This part joins a drone's rotor motor to the end of its arm, a carbon tube of 55 mm outside diameter.

Datum: the tube's axis, where the rotor's axis crosses it.
- Motor foot: flat, 38 mm above, with four M6 threads on 72 mm along the arm and 78 mm across.
- The tube has two 6.6 mm cross holes, parallel to the motor's foot, 20 mm either side of the rotor's axis.
- A plastic guard sits on two side faces 96 mm apart, held by two M4 screws a side, ±18 mm along and 31 mm up.
- A spray head may hang below, from a flat face 34 mm down, on two M4 screws ±12.5 mm across. Its hose and lead need a 16 mm hole between them.
- Thrust 650 N, torque 55 N·m, constant vibration, wet.
- All four arms use it: 4,000 a year.

Every face that the neighbours need runs along the arm, so the part is one constant section: a 6061 extrusion, sawn to 100 mm. The saw leaves only the bore and the holes to be made.

The bore is extruded at 54 mm and then machined to 55.2 mm. That leaves 0.1 mm for glue, with a 1 mm lead-in at each end. Two M6 bolts also cross the tube, so the mount can neither slide nor roll if the bond lets go. Their heads and nuts bear on flats 64 mm apart.

The top flange is 96 mm wide and 12 mm thick. Its screws stand only 7 mm outside the body's sides, so the thrust hardly bends it, and its edges are deep enough for the guard's M4 threads. Two 8 mm channels beside the bore take out idle metal.

The lower foot is 35 mm wide. On arms without a spray head it simply stays empty.

The part in FreeCAD (millimetres):

```python
"""Motor mount."""

import math
import FreeCAD as App
import Part
from FreeCAD import Vector

TUBE_D = 55
GLUE_GAP = 0.1
FOOT_Z = 34
FOOT_W = 35
FOOT_SCREW = 12.5
FEED_HOLE = 16
MOUNT_L, MOUNT_W, MOUNT_TOP, MOUNT_FLANGE, MOUNT_SIDE, MOUNT_BOLT = 100, 96, 38, 12, 32, 20
MOTOR_SCREW = (36, 39)
GUARD_SCREW = (18, 31)
PITCH = {3: 0.5, 4: 0.7, 5: 0.8, 6: 1, 8: 1.25, 10: 1.5}
CLEAR = {3: 3.4, 4: 4.5, 5: 5.5, 6: 6.6, 8: 9}
ALONG = Vector(1, 0, 0)
UP = Vector(0, 0, 1)
RIGHT = Vector(0, -1, 0)
BOTH = (1, -1)


def corners(x, y):
    return [(a * x, b * y) for a in BOTH for b in BOTH]


def outline(points, length):
    """A closed (y, z) outline, extruded along x; a third number rounds that corner."""
    wire = Part.makePolygon([Vector(-length / 2, p[0], p[1]) for p in [*points, points[0]]])
    solid = Part.Face(wire).extrude(ALONG * length)
    for y, z, r in (p for p in points if len(p) > 2):
        corner = Vector(0, y, z)
        solid = solid.makeFillet(r, [e for e in solid.Edges if e.CenterOfMass.distanceToPoint(corner) < 0.01])
    return solid


def bore(at, along, d, depth):
    lead = 1.5
    return Part.makeCylinder(d / 2, depth + lead, at - along * lead, along)


def blind_tap(at, along, d, depth):
    """Threads are plain at their major diameter; a blind one is drilled three pitches deeper."""
    r, extra = (d - PITCH[d]) / 2, 3 * PITCH[d]
    return [
        bore(at, along, d, depth),
        Part.makeCylinder(r, extra, at + along * depth, along),
        Part.makeCone(r, 0, r / math.tan(math.radians(59)), at + along * (depth + extra), along),
    ]


def foot_holes():
    """Under the mount: the spray head's screws, and the way of its hose and lead."""
    deep = FOOT_Z - TUBE_D / 2
    return [*[bore(Vector(0, s * FOOT_SCREW, -FOOT_Z), UP, 4, deep + 5) for s in BOTH], bore(Vector(0, 0, -FOOT_Z), UP, FEED_HOLE, deep + 2)]


def tube_bore(length):
    """A sleeve is bored for its glue gap, with a lead-in at each end."""
    r = TUBE_D / 2 + GLUE_GAP
    return [
        Part.makeCone(r + 1, r, 1, Vector(-length / 2, 0, 0), ALONG),
        Part.makeCylinder(r, length - 2, Vector(1 - length / 2, 0, 0), ALONG),
        Part.makeCone(r, r + 1, 1, Vector(length / 2 - 1, 0, 0), ALONG),
    ]


MOTOR_SCREWS = [bore(Vector(x, y, MOUNT_TOP - MOUNT_FLANGE), UP, CLEAR[6], MOUNT_FLANGE) for x, y in corners(*MOTOR_SCREW)]
MOUNT_BOLTS = [bore(Vector(s * MOUNT_BOLT, MOUNT_SIDE, 0), RIGHT, CLEAR[6], 2 * MOUNT_SIDE) for s in BOTH]
GUARD_TAPS = [
    cutter
    for s in BOTH
    for x in BOTH
    for cutter in blind_tap(Vector(x * GUARD_SCREW[0], s * MOUNT_W / 2, GUARD_SCREW[1]), Vector(0, -s, 0), 4, 9)
]
MOUNT_HOLES = [*MOTOR_SCREWS, *MOUNT_BOLTS, *GUARD_TAPS, *foot_holes()]


def mount_body():
    under, half = MOUNT_TOP - MOUNT_FLANGE, MOUNT_W / 2
    side = [(FOOT_W / 2, -FOOT_Z, 2), (FOOT_W / 2, -8), (MOUNT_SIDE, -8, 1), (MOUNT_SIDE, under, 1.5), (half, under, 1), (half, MOUNT_TOP, 1)]
    body = outline([*side, *[(-p[0], *p[1:]) for p in reversed(side)]], MOUNT_L)
    body = body.fuse(Part.makeCylinder(MOUNT_SIDE - 0.5, MOUNT_L, Vector(-MOUNT_L / 2, 0, 0), ALONG)).removeSplitter()
    return body.cut([Part.makeCylinder(4, MOUNT_L, Vector(-MOUNT_L / 2, y, 27), ALONG) for y in (-22, 22)])


mount = mount_body()
mount = mount.cut(tube_bore(MOUNT_L))
mount = mount.cut(MOUNT_HOLES)

result = mount.removeSplitter()
Part.show(result)
```
